The left front wheel of a powered wheelchair is sprung on a link. Design that link; 3,000 a year, for wet and salted roads.

Datum: the pivot axis. "Out" is measured from the chair's mid-plane.
- Pivot: a 15 mm journal from the frame's face at 217 out, inward to 196.8, where a washer keeps the arm on. Two bushes, 17 mm outside, 9 mm long with their 1 mm flanges.
- Wheel axle: 16 mm, pressed in, 104 ahead and 57 below. The wheel's plane is 285 out.
- Shock eye: 16 mm wide, 102 ahead and 32 below, centred 216 out, on an 8 mm shoulder bolt with M6 thread, whose shoulder is 30 mm long.
- An 8 mm pin on the frame, 5.6 behind and 26.4 below, ends the travel: 12 degrees, wheel upward.
- Mudguard: two M4 screws, 74 ahead and 46 below, 46 ahead and 31 below; seats 243 out.
- Load: 1,150 N upward at the wheel.

The wheel's plane lies about 70 mm outside the arm's middle, so 1,150 N twists the arm with about 80 N m as well as bending it. A die casting in A380 puts ribs where that asks for them, and forms all the bosses at once. The alloy holds 3 to 4 % copper and pits in road salt, so the casting is painted, all but its machined seats.

The arm is 34 mm deep from 198 to 232 mm out, and the axle is gripped over nearly all of that depth. It is open inboard, with a 4 mm floor outboard. Zigzag ribs brace the pocket against twist, and a thicker rib ties them to the pivot.

Near the pivot the outer side ramps down to 215.8 mm, which leaves 1.2 mm to the frame for the bush's flange and play.

The stop pin works in a 13.75 mm hole, 27 mm from the pivot. Its 5.75 mm of play gives the 12 degrees, so one hole stops both ends. A slide forms the 16.4 mm slot for the shock's eye. The pivot, axle and bolt seats are machined.

The model, in CadQuery:

```python
"""Swing arm left.

X runs rearward, Y up, and Z out from the chair's mid-plane. Points are given from the ground below the wheel's axle; the finished arm has its origin on the pivot axis.
"""

import math
import cadquery as cq


def polar(centre, radius, angle):
    return (centre[0] + radius * math.cos(math.radians(angle)), centre[1] + radius * math.sin(math.radians(angle)))


def heading(start, end):
    return math.degrees(math.atan2(end[1] - start[1], end[0] - start[0]))


def eye(centre, radius):
    """In an outline: an arc about a centre. Every other entry is a corner, (x, y, its radius)."""
    return (*centre, radius, "eye")


def oblong(length, width, radius, centre=(0, 0)):
    return [(centre[0] + u * length / 2, centre[1] + v * width / 2, radius) for u, v in ((-1, -1), (1, -1), (1, 1), (-1, 1))]


def hole(at, along, d, depth, **more):
    """A hole from its mouth; depth is that of its full diameter."""
    return dict(at=tuple(at), along=tuple(along), d=d, depth=depth, **more)


def tapped(at, along, size, depth):
    return hole(at, along, TAP_DRILL[size], depth + 2 * PITCH[size], tap=size, tap_depth=depth)


def reamed(at, along, d, depth):
    return hole(at, along, d - 0.25, depth, ream=d, countersink=round(d + 0.8, 1))


def eye_seat(point, face):
    """A flat-bottomed hole: the eye bolt's shoulder is drawn against its floor, and the head stays off the cheek."""
    return hole((*point, face), UP, 8.1, EYE_SEAT, flat=True)


UP, DOWN = (0, 0, 1), (0, 0, -1)
DRAFT, CORE_DRAFT = 1.5, 2.5  # die castings: outside, inside
PITCH = {4: 0.7, 6: 1}
TAP_DRILL = {4: 3.3, 6: 5}
PIVOT_SEAT = 17
WHEEL_R = 127
FRONT_AXLE = (0, WHEEL_R)
SWING_PIVOT, SWING_TRAVEL = (104, 184), 12
SHOCK_FOOT = (2, 152)
SHOCK_X = 216
EYE_SEAT = 29.7
SWING_PIN_R, SWING_PIN_AT = 27, -78  # the pin that ends the suspension's travel
EYE_GAP = 16.4
SWING_IN, SWING_STEP, SWING_OUT, EYE_BOSS = 198, 215.8, 232, 240
SWING_HEEL = polar(SWING_PIVOT, SWING_PIN_R, SWING_PIN_AT + SWING_TRAVEL / 2)
SWING = [eye(FRONT_AXLE, 12.5), (48, 129, 60), (84, 145, 30), eye(SWING_HEEL, 12), eye(SWING_PIVOT, 16), (72, 191, 60), (27, 151, 14), eye(SHOCK_FOOT, 10.5)]
SWING_ROOM = [(6, 115, 3), (48, 130, 60), (84, 147, 30), eye(SWING_HEEL, 10.5), eye(SWING_PIVOT, 14), (73, 189, 58), (30, 152.5, 20), (6, 140, 3)]
SWING_RELIEF = [(46, SWING_OUT + 14, 2), (85, SWING_STEP, 22), (150, SWING_STEP, 2), (150, SWING_OUT + 14, 2)]  # (X, Z): the arm runs out in a ramp to pass the frame
GUARD_SCREWS, GUARD_X = [(30, 138), (58, 153)], 243
SWING_HOLES = [reamed((*FRONT_AXLE, SWING_OUT), DOWN, 16, 36), reamed((*SWING_PIVOT, SWING_IN), UP, PIVOT_SEAT, 20), hole((*SWING_HEEL, SWING_IN), UP, 13.75, 19),
               eye_seat(SHOCK_FOOT, SWING_IN), tapped((*SHOCK_FOOT, EYE_BOSS), DOWN, 6, 14.5), *[tapped((*p, GUARD_X), DOWN, 4, 10) for p in GUARD_SCREWS]]
SWING_RIBS = [((31, 127), (35, 155)), ((35, 155), (56, 135)), ((56, 135), (60, 177)), ((68, 184), (82, 147))]  # a zigzag, which a thicker rib ties to the pivot


def outline(points, inset=0.0, least=0.4):
    """The wire of lines and tangent arcs that runs counter-clockwise through corners and round eyes, moved inward by inset."""
    count, centres = len(points), [cq.Vector(p[0], p[1], 0) for p in points]
    radii = [p[2] if len(p) > 3 else 0 for p in points]
    runs = []
    for i in range(count):
        j = (i + 1) % count
        step = centres[j] - centres[i]
        lean = math.degrees(math.asin((radii[j] - radii[i]) / step.Length))
        way = cq.Vector(*polar((0, 0), 1, heading(points[i], points[j]) - lean), 0)
        runs.append((way, cq.Vector(way.y, -way.x, 0), step.dot(way)))
    turns = [math.atan2(runs[i - 1][0].cross(runs[i][0]).z, runs[i - 1][0].dot(runs[i][0])) for i in range(count)]
    wanted = [0 if radii[i] else points[i][2] * math.tan(abs(turns[i]) / 2) for i in range(count)]
    room = [0.96 * runs[i][2] / max(wanted[i] + wanted[(i + 1) % count], 1e-9) for i in range(count)]
    arcs = []
    for i in range(count):
        (before, out_before, _), (after, out_after, _) = runs[i - 1], runs[i]
        if radii[i]:
            centre, radius = centres[i], radii[i] - inset
        else:
            sign = math.copysign(1, turns[i])
            radius = sign * max(points[i][2] * min(1, room[i - 1], room[i]) - sign * inset, least if sign > 0 else 0.4)
            centre = centres[i] - (out_before + out_after) * ((inset + radius) / (1 + out_before.dot(out_after)))
        arcs.append((centre + out_before * radius, before, centre + out_after * radius))
    edges = []
    for i, (start, way, end) in enumerate(arcs):
        edges += [cq.Edge.makeTangentArc(start, way, end), cq.Edge.makeLine(end, arcs[(i + 1) % count][0])]
    return cq.Wire.assembleEdges(edges)


def drafted(points, start, end, draft=DRAFT, edge=0.0, inset=0.0):
    """An outline drawn from its widest level, start, to end, where its edge is rounded."""
    wires = [
        outline(points, inset + abs(z - start) * math.tan(math.radians(draft)), 0.4 + edge).translate(cq.Vector(0, 0, z))
        for z in (start, end)
    ]
    body = cq.Workplane(obj=cq.Solid.makeLoft(wires, True))
    if edge:
        body = body.faces(">Z" if end > start else "<Z").edges().fillet(edge)
    return body


def boss(centre, diameter, start, end, draft=CORE_DRAFT):
    """A round boss or core pin that has this diameter at end and widens toward start."""
    height = abs(end - start)
    root = diameter / 2 + height * math.tan(math.radians(draft))
    cone = cq.Solid.makeCone(root, diameter / 2, height, cq.Vector(*centre, start), cq.Vector(*(UP if end > start else DOWN)))
    return cq.Workplane(obj=cone)


def rib(first, last, start, end, thick):
    """A straight rib between two points, this thick at its crest, end."""
    root = thick / 2 + abs(end - start) * math.tan(math.radians(DRAFT))
    return (
        cq.Workplane("YZ")
        .polyline([(-root, start), (root, start), (thick / 2, end), (-thick / 2, end)])
        .close()
        .extrude(math.dist(first, last))
        .rotate((0, 0, 0), (0, 0, 1), heading(first, last))
        .translate((*first, 0))
    )


def together(parts):
    """One workplane that holds all these bodies."""
    return cq.Workplane("XY").newObject([part.val() for part in parts])


def bores(holes):
    """What these holes take away."""
    solids = []
    for h in holes:
        r, deep = h.get("ream", h["d"]) / 2, h["depth"]
        mouth = h.get("tap", 2 * r) / 2
        sink = max(h.get("countersink", 0) / 2 - mouth, 0)
        profile = [(0, -1), (mouth + sink, -1), *([(mouth + sink, 0), (mouth, sink)] if sink else [])]
        if "tap" in h:
            profile += [(mouth, h["tap_depth"]), (r, h["tap_depth"])]
        if "ream" in h:
            profile += [(r, deep - 0.5), (h["d"] / 2, deep - 0.5)]
        profile += [(h["d"] / 2, deep), (0, deep if h.get("flat") else deep + 0.3 * h["d"])]
        bore = cq.Workplane("XZ").polyline(profile).close().revolve(360, (0, 0, 0), (0, 1, 0))
        place = cq.Location(cq.Plane(origin=h["at"], normal=h["along"]))
        solids.append(cq.Workplane(obj=bore.val().moved(place)))
    return together(solids)


def clevis_slot(centre, way, floor):
    """The gap between two cheeks for a shock's eye; a slide forms it, and leaves along way."""
    plane = cq.Plane(origin=(*polar(centre, -floor, way), SHOCK_X), xDir=(0, 0, 1), normal=(*polar((0, 0), 1, way), 0))
    slot = drafted(oblong(EYE_GAP + 2.6, 44, 4), 76, 0, 1, 1)
    return cq.Workplane(obj=slot.val().moved(cq.Location(plane)))


SWING_SLOT = (SHOCK_FOOT, 90, 13)


def swing_relief(grow=0):
    plane = cq.Plane.named("XZ", (0, 220, 0))
    wire = outline(SWING_RELIEF, -grow).moved(cq.Location(plane))
    return cq.Workplane(plane).add(wire).toPending().extrude(100)


def blank_swing_arm():
    skin = SWING_OUT - 4
    arm = drafted(SWING, SWING_IN, SWING_OUT, edge=2).union(boss(SHOCK_FOOT, 12, skin, EYE_BOSS))

    lands = [boss(p, d, SWING_OUT, SWING_IN - 2, DRAFT) for p, d in ((FRONT_AXLE, 24), (SWING_PIVOT, 27), (SWING_HEEL, 23))]
    lands += [rib(a, b, SWING_OUT, SWING_IN + 1, 2.5) for a, b in SWING_RIBS]
    lands.append(rib(SWING_RIBS[-1][1], SWING_PIVOT, SWING_OUT, SWING_IN - 2, 6.2))
    lands.append(drafted(oblong(47, 37, 2, SHOCK_FOOT), SWING_OUT, SWING_IN - 2, inset=-0.9))  # round the shock's slot
    room = drafted(SWING_ROOM, SWING_IN - 1, skin, CORE_DRAFT, 1, 4).cut(together([*lands, swing_relief(6)]), clean=False)

    cores = [
        swing_relief(),
        clevis_slot(*SWING_SLOT),
        boss(FRONT_AXLE, 14.8, SWING_IN - 1, SWING_IN + 12, 1.2),
        boss((13, 139), 7, SWING_IN - 1, SWING_IN + 5, 5),
    ]
    guard_bosses = [boss(p, 8.5, skin, GUARD_X, DRAFT) for p in GUARD_SCREWS]
    return arm.cut(room).cut(together(cores)).union(together(guard_bosses))


def make_swing_arm_left():
    return blank_swing_arm().cut(bores(SWING_HOLES)).translate((-SWING_PIVOT[0], -SWING_PIVOT[1], 0))


result = make_swing_arm_left()
```
